If its control fails, a linear stage's carriage runs into polyurethane bumpers. This part holds one bumper out from the end plate at the right distance.
- End plate: aluminium, with an M6 thread 12 mm deep, square to its inner face.
- Carriage: at the end of its working travel its front is 77 mm from that face. It must touch the bumper 5 mm later.
- Bumper: 20 mm in diameter and 30 mm long, with an M6 stud 10 mm long.
- Load: 5 kN along the axis, with the bumper fully squeezed.
- Room: a cover lies 10.8 mm above the axis.
- It must be possible to tighten the part firmly by hand tools from the side.
- Indoors, with some laser dust.
- Four per stage, 240 a year.

First contact comes 77 − 5 = 72 mm from the end plate. The bumper fills 30 mm of that, so the post is 42 mm long.

It is a round part with a thread at each end, which makes it a lathe job. Stainless 303 turns easily and needs no coating. The 19.05 mm diameter backs nearly the whole 20 mm bumper and passes 1.3 mm under the cover.

The crash load goes through the shoulder, not the stud. The shoulder's ring of 257 mm² presses on the aluminium plate with 5,000/257 = 19 MPa. To seat it flat, the M6 stud has a relief 2 mm long and 4.6 mm in diameter where it meets the shoulder.

A 5 mm cross hole takes a rod for tightening. It sits 14 mm up, well below the bumper's thread, which is 12 mm deep. The hole leaves about 190 mm² of section, so the stress there is 5,000/190 = 26 MPa.

CAD program (CadQuery, mm):

```python
"""Stop post. M6 stud below z = 0, M6 thread for the buffer on top, a cross hole to tighten it by."""

import cadquery as cq

G18 = 9.728  # pipe thread G1/8
PITCH = {3: 0.5, 4: 0.7, 5: 0.8, 6: 1, 8: 1.25, G18: 0.907}
STUD_TAP = 12
LENGTH = 1100
TRAVEL = 600
TO_BUFFER = 5
STROKE = TRAVEL / 2 + TO_BUFFER
END_T = 20
END_Y = LENGTH / 2 - END_T
TABLE_L = 306
BUFFER_L = 30
STUD_L = 10
POST_D = 19.05
TOMMY_D = 5
RELIEF_D, RELIEF_L = 4.6, 2
POST_L = END_Y - TABLE_L / 2 - STROKE - BUFFER_L
TOMMY_Z = POST_L / 3


def core(m):
    """Tap drill."""
    return round(m - PITCH[m] + 0.01, 1)


def drilled(m, depth):
    """Depth of the tap drill under a blind thread."""
    return depth + 3 * PITCH[m]


def tapped(body, m, depth):
    """A blind thread in the middle of the top face."""
    body = body.faces(">Z").workplane(origin=(0, 0, 0)).hole(m, depth)
    return body.faces(">Z").workplane(origin=(0, 0, 0)).hole(core(m), drilled(m, depth))


post = cq.Workplane("XY").circle(POST_D / 2).extrude(POST_L)
stud = (
    cq.Workplane("XY")
    .circle(3)
    .extrude(-STUD_L)
    .faces("<Z")
    .edges()
    .chamfer(3 - RELIEF_D / 2)
)
# thread relief
relief = cq.Workplane("XY").circle(3).circle(RELIEF_D / 2).extrude(-RELIEF_L)
post = post.union(stud.cut(relief))
post = tapped(post, 6, STUD_TAP)
tommy = (
    cq.Workplane("YZ", origin=(0, 0, TOMMY_Z))
    .circle(TOMMY_D / 2)
    .extrude(POST_D, both=True)
)

result = post.cut(tommy)
```
